This cover closes the gear case on one flank of a sewer crawler and carries the outer ends of two wheel axles. Datum: the hull's flat side, midway between the axles.

The hull's side is 310 x 86, its upper corners cut back 9 along and 20 down. The gear case is a round-ended opening, 292 x 62; a 2 mm sealing cord lies round it in the hull, on a 297 x 67 path. The axles are 115 to either side. Each has a 17 x 30 x 7 bearing from 1 to 8 outboard, which needs 0.2 of end float, and a 17 x 28 x 7 lip seal from 8.3. Three 8 mm idler pins at -57.5, 0 and 57.5 stand out 3.5 and need support.

The wheels start 16 outboard, with a recess 39 across and 2 deep round each axle. Bearing load is up to 800 N, pressure 0.5 bar either way, in sewage. 240 a year; one design for both flanks.

The cover is part lid, part bearing housing, so I mill it from one piece of 6061 and anodise it. The bearing and seal seats are cut from the inner face in one set-up, which keeps them in line.

A 6 mm plate is enough for the lid, but bearing and seal need 15.3 mm of depth. Two bosses, 38 across, therefore rise to 17 mm. They leave 4 mm of wall round the bearing and reach into the wheel's recess with 0.5 mm of radial room, which keeps coarse grit from the seal.

The idler pins enter blind reamed holes 3.8 deep, so they also locate the cover without opening a leak.

Pressure on the sealed area is about 18,900 mm2 x 0.05 MPa = 950 N. Sixteen sunk M3 screws share it at 59 N each, all outside the cord. Two threaded holes let screws jack the cover off its pins.

The part in build123d (millimetres):

```python
"""Side cover."""

import math
from functools import cache
from build123d import *

X, Y, Z = Vector(1, 0, 0), Vector(0, 1, 0), Vector(0, 0, 1)
SIDES = (-1, 1)
CLEAR = {1.6: 1.8, 2: 2.4, 2.5: 2.9, 3: 3.4, 4: 4.5, 5: 5.5, 6: 6.6}
HEAD_D = {1.6: 3, 2: 3.8, 2.5: 4.5, 3: 5.5, 4: 7, 5: 8.5, 6: 10}
LEAD = 0.4  # lead-in chamfer of seats and spigots
AXLE_PITCH = 115
MID_Y = 238  # midway between the axles, along the crawler; the cover is drawn from there
AXLE_Y = [MID_Y + s * AXLE_PITCH for s in SIDES]
IDLER_Y = [MID_Y + k * AXLE_PITCH / 2 for k in (-1, 0, 1)]
TRACK_D = 17
HULL_X, HULL_LONG, HULL_HIGH = 59, 310, 86
NOSE_Y, NOSE_Z = 9, 20
COVER_T, BOSS_D, BOSS_X = 6, 38, 76
COVER_SCREW_R, COVER_PITCH, COVER_END_ANGLE = 38.7, 51, 35  # all cover screws lie round the seal, at least 2 outside its groove
OUTER_BEARING = 60
AXLE_SEAL = 67.3
END_FLOAT = 0.2
PIN_D = 8


def at(point, axis=Z, x=None):
    """A place whose z points along axis."""
    return Location(Plane(origin=point, z_dir=axis, x_dir=x or (Y if abs(Vector(axis).X) > 0.9 else X)))


def polar(r, count, start=0):
    return [(r * math.cos(math.radians(start + 360 * k / count)), r * math.sin(math.radians(start + 360 * k / count))) for k in range(count)]


def mirrored(half):
    """A whole outline from its half at positive first coordinate."""
    return half + [(-a, b) for a, b in reversed(half)]


def chamfered(profile):
    """Corners (r, z, c) become two points, c along each edge."""
    points = []
    for k, (r, z, *c) in enumerate(profile):
        if not c:
            points.append((r, z))
            continue
        for other in (profile[k - 1], profile[(k + 1) % len(profile)]):
            run = math.dist((r, z), other[:2])
            points.append((r + (other[0] - r) * c[0] / run, z + (other[1] - z) * c[0] / run))
    return points


def turned(profile, places=(Location(),), mode=Mode.ADD):
    """Revolves an (r, z) profile about the z of each place, into the part that is being built."""
    solid = Solid.revolve(Face(Wire.make_polygon([(r, 0, z) for r, z in chamfered(profile)])), 360, Axis.Z)
    add([solid.moved(p) for p in places], mode=mode)


def holes(profile, points, outward=Z):
    """Sinks a hole's profile at each point of a face."""
    turned(profile, [at(p, outward) for p in points], Mode.SUBTRACT)


def stepped(*steps, lead=0):
    """A flat-bottomed hole: (diameter, depth) for each step from the mouth down."""
    r = steps[0][0] / 2
    profile, top = [(0, 0), (r + lead, 0)], lead
    for d, depth in steps:
        profile += [(d / 2, -top)] * bool(top) + [(d / 2, -depth)]
        top = depth
    return profile + [(0, -top)]


def dowelled(d, deep):
    """A blind reamed hole, with room under the reamer."""
    return stepped((d, deep), (round(d - 0.2, 1), deep + 0.7))


def counterbored(m, sunk, through):
    return stepped((HEAD_D[m] + 0.5, sunk), (CLEAR[m], through))


def hull_outline():
    """The side view, about the middle."""
    a, h = HULL_LONG / 2, HULL_HIGH / 2
    return mirrored([(a, -h), (a, h - NOSE_Z), (a - NOSE_Y, h)])


_end = polar(COVER_SCREW_R, 1, COVER_END_ANGLE)[0]
COVER_SCREWS = [(COVER_PITCH * (k - 2.5), s * COVER_SCREW_R) for s in SIDES for k in range(6)] + [(a * (AXLE_PITCH + _end[0]), b * _end[1]) for a in SIDES for b in SIDES]  # along, up
JACK_THREADS = [(s * 2 * COVER_PITCH, s * COVER_SCREW_R) for s in SIDES]  # two of its own screws push the cover off its pins


@cache
def make_side_cover():
    """Along x, up y and outward z, from the hull's middle plane; its flat side, the datum, lies at z = 59."""
    face = HULL_X + COVER_T
    axles = [(y - MID_Y, 0) for y in AXLE_Y]
    with BuildPart() as cover:
        with BuildSketch(Plane.XY.offset(HULL_X)):
            Polygon(*hull_outline(), align=None)
        extrude(amount=COVER_T)
        turned([(0, face), (BOSS_D / 2, face), (BOSS_D / 2, BOSS_X), (0, BOSS_X)], [Pos(p) for p in axles])
        holes(stepped((30, OUTER_BEARING + 7 + END_FLOAT - HULL_X), (28, AXLE_SEAL + 7 - HULL_X), (TRACK_D + 1, BOSS_X - HULL_X), lead=LEAD), [(*p, HULL_X) for p in axles], -Z)  # 6903 bearing, sliding in H7; 17 x 28 x 7 seal
        holes(dowelled(PIN_D, 3.8), [(y - MID_Y, 0, HULL_X) for y in IDLER_Y], -Z)
        holes(stepped((3, COVER_T)), [(*p, face) for p in JACK_THREADS])
        holes(counterbored(3, 3.2, COVER_T), [(*p, face) for p in COVER_SCREWS])
    return cover.part


result = make_side_cover()
```
